Design the hatch over a drone's parachute bay. A packed spring chute pushes it open once a latch lets go.

Datum: x aft from the nose, y to port, z up from the pod's base line.
- Opening: x 369 to 600, above z 135, rear lower corners R22. The crown rises from z 221 to 231; the shell's inside is about 100 from the centre at z 135.
- Two hinges on the port edge at x 420 and 540, 30 wide, each with two M2.5 screws 18 apart. Swing 90°. A spring in each opens it with 0.15 N m.
- The latch's 4.8 mm ball bears down at x 465, y −84.5, its centre at z 135.
- The spring chute, 76 in diameter, pushes with 30 N at x 512, y 0, its packed top at z 222. Suction adds 25 N.
- A 4 mm bridle leaves at the rear edge on the centreline.
- An M5 screw for a safety lanyard sits at x 490, z 181, starboard.
- Outdoor use, 40 a year.

Shell, stud, ribs and hinge pads come out as one printed PA12 piece; a formed skin would need all of them glued on.

The wall is 1.5 mm, with three ribs 3 mm wide at x 385, 465 and 560. The second meets a 10 mm thick web that carries the latch stud. Chute and suction push with 55 N at about 105 mm from the hinge line, and the hinge springs add 0.3 N m. The latch acts at 190 mm, so it holds some 32 N. On the 5 mm stud, 6.5 mm from the web, that gives 17 MPa, against about 45 MPa for PA12.

Two tongues hang inside the starboard edge and keep the stud under the latch. Pads 2.8 mm thick back the hinge leaves. A ring 60 mm across gives the spring a flat seat, and an 8 mm notch lets the bridle out. Two rivet heads are printed on the starboard side.

The model, in FreeCAD:

```python
"""Parachute hatch. Here x runs forward from the nose, so the brief's stations are negative."""

import math
import FreeCAD as App
import Part
from FreeCAD import Vector

BOND = 0.1  # glue line on an exact face
GAP = 0.5
PLY = 4
THIN_PLY = 3
CLEAR = {2: 2.2, 2.5: 2.9, 3: 3.4, 4: 4.5, 5: 5.5, 6: 6.6, 8: 8.2}  # clearance holes
PORT, STARBOARD = SIDES = (1, -1)
WALL = 1.5
SEAM_Z = 80
DRAFT = math.tan(math.radians(2))
NOSE_X = -62
POD = [
    (0, 6, 94, 100, 2, 88, 2),
    (-6, 19, 92, 113, 2, 76, 2),
    (-20, 36, 88, 129, 2.1, 63, 2),
    (-45, 54, 82, 150, 2.2, 50, 2),
    (NOSE_X, 63, SEAM_Z, 161, 2.2, 44, 2.1),
    (-140, 87, SEAM_Z, 190, 2.4, 25, 2.3),
    (-220, 99, SEAM_Z, 205, 2.5, 16, 2.4),
    (-320, 105, SEAM_Z, 217, 2.7, 10, 2.5),
    (-420, 106, SEAM_Z, 225, 2.8, 8, 2.5),
    (-565, 106, SEAM_Z, 231, 3.1, 8, 2.5),
    (-940, 106, SEAM_Z, 231, 3.1, 8, 2.5),
]
TOP = [row[:5] for row in POD]
POD_HALF = POD[-1][1]
COVER_END = -369
HATCH_Z, HATCH_END, HATCH_CORNER = 135, -600, 22
HATCH_HINGE_X, HINGE_PAD = (-420, -540), 2.8  # on the port rim
HATCH_RIB_X, HATCH_RIB, HATCH_TONGUE_X, BRIDLE_NOTCH = (-385, -465, -560), (3, 9), (-430, -500), (8, 18)
LANYARD_X, LANYARD_Z = -490, 181  # takes the ground crew's safety lanyard, which comes off before the launch
DECK_Z = 195.7
FLOOR_Z = 42
RIVET_D = 7
RIVET_H = 1.2
HATCH_RIVETS = [(-385, 143), (-465, 146)]
FLOOR_TOP = FLOOR_Z + PLY
SHELF_POST = 65
SHELF_Z = FLOOR_TOP + SHELF_POST
SHELF_TOP = SHELF_Z + THIN_PLY
PILOT_X = -512
PILOT_D = 76
PILOT_TOP = 222
CHUTE_LATCH_X = -465
CHUTE_LATCH_Y = -68
STUD_D = 5
STUD_OUT = 6
HINGE_W = 30
HINGE_LEAF = 14
HINGE_T = 1.2
HINGE_R = 2.5
HINGE_HOLE = 9
WELL_DEPTH = 10


def block(x0, x1, y0, y1, z0, z1):
    """A box between these faces."""
    return Part.makeBox(x1 - x0, y1 - y0, z1 - z0, Vector(x0, y0, z0))


def boss(d, start, end):
    """A cylinder from point to point."""
    way = end - start
    return Part.makeCylinder(d / 2, way.Length, start, way)


def steps(start, end, count):
    return [start + (end - start) * k / (count - 1) for k in range(count)]


def facing(origin, way, x_dir):
    """The place at origin whose z points that way."""
    return App.Placement(origin, App.Rotation(x_dir, way.cross(x_dir), way, "ZXY"))


def spot(place, x=0, y=0, z=0):
    return place.multVec(Vector(x, y, z))


def heading(place, x=0, y=0, z=0):
    return place.Rotation.multVec(Vector(x, y, z))


def faired(rows, at):
    """The rows' values at a station, on a curve through them that never overshoots."""
    rates = [[(v - u) / (b[0] - a[0]) for u, v in zip(a, b)] for a, b in zip(rows, rows[1:])]
    inner = [[2 * p * q / (p + q) if p * q > 0 else 0 for p, q in zip(a, b)] for a, b in zip(rates, rates[1:])]
    slopes = [rates[0], *inner, rates[-1]]
    k = sum((at - row[0]) * (rows[-1][0] - rows[0][0]) > 0 for row in rows[1:-1])
    h = rows[k + 1][0] - rows[k][0]
    t = (at - rows[k][0]) / h
    return [(1 + 2 * t) * (1 - t) ** 2 * a + t * (1 - t) ** 2 * h * p + t * t * (3 - 2 * t) * b + t * t * (t - 1) * h * q
            for a, b, p, q in zip(rows[k], rows[k + 1], slopes[k], slopes[k + 1])][1:]


def curve(points):
    spline = Part.BSplineCurve()
    spline.interpolate(Points=points, Parameters=[float(k) for k in range(len(points))])
    return spline.toShape()


def loop(*runs):
    """A closed wire: a spline through each run of points, and lines between the runs."""
    edges = []
    for run, following in zip(runs, runs[1:] + runs[:1]):
        edges.append(curve(run))
        edges.append(Part.makeLine(run[-1], following[0]))
    return Part.Wire(edges)


def outside(rows, x, turn):
    """The point of a half body at x; turn runs from 0 (port rim) over the crown to pi."""
    half, rim, crown, n = faired(rows, x)
    c, s = math.cos(turn), abs(math.sin(turn))
    r = (abs(c) ** n + s ** n) ** (-1 / n)
    rise = (crown - rim) * r * s
    return Vector(x, (half - DRAFT * abs(rise)) * r * c, rim + rise)


def outward(rows, x, turn):
    along = outside(rows, x + 0.2, turn) - outside(rows, x - 0.2, turn)
    across = outside(rows, x, min(turn + 0.01, math.pi)) - outside(rows, x, max(turn - 0.01, 0))
    return across.cross(along).normalize()


def under(rows, x, turn, depth):
    """The point of that station which lies depth under the outer face."""
    n = outward(rows, x, turn)
    flat = Vector(0, n.y, n.z if math.sin(turn) > 1e-6 else 0)
    return outside(rows, x, turn) - flat * (depth / flat.Length ** 2)


def turn_at(rows, x, z, depth=0):
    """The turn at which the port side, at that depth, passes height z."""
    low, high = 0, math.pi / 2
    for _ in range(18):
        middle = (low + high) / 2
        low, high = (middle, high) if under(rows, x, middle, depth).z < z else (low, middle)
    return low


def flank(x, z, side=PORT):
    """The place on the pod's side at x and z, with its z pointing out of the skin."""
    turn = turn_at(TOP, x, z)
    turn = turn if side == PORT else math.pi - turn
    n = outward(TOP, x, turn)
    return facing(outside(TOP, x, turn), n, Vector(1, 0, 0) - n * n.x)


def half_width(x, z, depth):
    return under(TOP, x, turn_at(TOP, x, z, depth), depth).y


def arch(rows, x, depth=0, turns=(0, math.pi), count=25):
    return [under(rows, x, turn, depth) for turn in steps(*turns, count)]


def loft(wires):
    return Part.makeLoft(wires, True, False, False, 8)


def shell(rows, xs, outer, inner, turns=(0, math.pi)):
    """The wall between two depths under a half body's face."""
    return loft([loop(arch(rows, x, outer, turns), arch(rows, x, inner, turns)[::-1]) for x in xs])


def hatch_hinge_places():
    """Both hinges on one line: y along it, x toward the hatch, z out of the skin."""
    seats = [flank(x, HATCH_Z + GAP - HINGE_HOLE) for x in HATCH_HINGE_X]
    pins = [spot(seat, 0, -HINGE_HOLE, HINGE_R + BOND / 2) for seat in seats]
    line = (pins[0] - pins[1]).normalize()
    leaves = [line.cross(heading(seat, z=1)) for seat in seats]
    return [facing(pin, leaf.cross(line), leaf) for pin, leaf in zip(pins, leaves)]


HINGE_AT = hatch_hinge_places()


def hinge_screws(hinges):
    """The screws' seats on the hatch."""
    return [at * App.Placement(Vector(HINGE_HOLE, s * HINGE_HOLE, HINGE_T - HINGE_R), App.Rotation())
            for at in hinges for s in SIDES]


def skin_holes():
    """(place, diameter) of the holes drilled through the hatch."""
    return [(at, CLEAR[2.5]) for at in hinge_screws(HINGE_AT)] + [(flank(LANYARD_X, LANYARD_Z, STARBOARD), CLEAR[5])]


def rivet_head(at, out):
    """Sintered with its wall."""
    shank = Part.makeCylinder(RIVET_D / 2, GAP + 0.3, at - out * GAP, out)
    head = Part.makeCone(RIVET_D / 2, RIVET_D / 4, RIVET_H - 0.3, at + out * 0.3, out)
    return shank.fuse(head)


def tube(outer, inner, length, base):
    return Part.makeCylinder(outer / 2, length, base).cut(Part.makeCylinder(inner / 2, length, base))


stud_z = SHELF_TOP + WELL_DEPTH + STUD_OUT
web_y, rim_y = CHUTE_LATCH_Y - 23, GAP - half_width(CHUTE_LATCH_X, HATCH_Z, WALL)
in_wall = [(-half_width(CHUTE_LATCH_X, z, WALL / 2), z) for z in (HATCH_Z + 20, HATCH_Z + 2)]

side_view = block(HATCH_END + 2 * GAP, 0, -2 * POD_HALF, 2 * POD_HALF, HATCH_Z + GAP, 320)
corner = [e for e in side_view.Edges if e.CenterOfMass.distanceToPoint(Vector(HATCH_END, 0, HATCH_Z)) < 2]
side_view = side_view.makeFillet(HATCH_CORNER, corner)
part = shell(TOP, steps(COVER_END - GAP, HATCH_END - 5, 8), 0, WALL).common(side_view)

# the web that carries the latch stud
outline = [(web_y, stud_z - 3), (web_y, HATCH_Z + 12), *in_wall, (rim_y, HATCH_Z + 2), (rim_y, stud_z - 3)]
points = [Vector(CHUTE_LATCH_X - 5, y, z) for y, z in outline]
part = part.fuse(Part.Face(Part.makePolygon(points + points[:1])).extrude(Vector(10, 0, 0)))
part = part.fuse(boss(STUD_D, Vector(CHUTE_LATCH_X, web_y, stud_z), Vector(CHUTE_LATCH_X, web_y + 8.5, stud_z)))

for x in HATCH_RIB_X:
    foot = turn_at(TOP, x, HATCH_Z + 8)
    rib = shell(TOP, (x + HATCH_RIB[0] / 2, x - HATCH_RIB[0] / 2), WALL / 2, HATCH_RIB[1], (foot, math.pi - foot))
    part = part.fuse(rib)

for x in HATCH_TONGUE_X:  # tongues inside the pod's rim keep the stud under its latch
    face = GAP - half_width(x, HATCH_Z, WALL)
    part = part.fuse(block(x - 8, x + 8, face, face + 2.5, HATCH_Z - 6, HATCH_Z + 10))

for at in HINGE_AT:
    pad = Part.makeBox(HINGE_LEAF - HINGE_R, HINGE_W, HINGE_PAD, Vector(HINGE_R + GAP, -HINGE_W / 2, -HINGE_R - HINGE_PAD))
    part = part.fuse(pad.transformed(at.toMatrix()))

seat = tube(PILOT_D - 16, PILOT_D - 22, 10, Vector(PILOT_X, 0, PILOT_TOP))  # the pilot chute's spring presses here
body = loft([loop(arch(TOP, x, WALL / 2)) for x in steps(PILOT_X + PILOT_D / 2, PILOT_X - PILOT_D / 2, 3)])
part = part.fuse(seat.common(body))

for x, z in HATCH_RIVETS:
    at = flank(x, z, STARBOARD)
    part = part.fuse(rivet_head(at.Base, heading(at, z=1)))

part = part.cut(block(HATCH_END, HATCH_END + BRIDLE_NOTCH[1], -BRIDLE_NOTCH[0] / 2, BRIDLE_NOTCH[0] / 2, DECK_Z, 320))
for at, d in skin_holes():
    part = part.cut(boss(d, spot(at, z=-6), spot(at, z=2)))

result = part.removeSplitter()
Part.show(result)
```
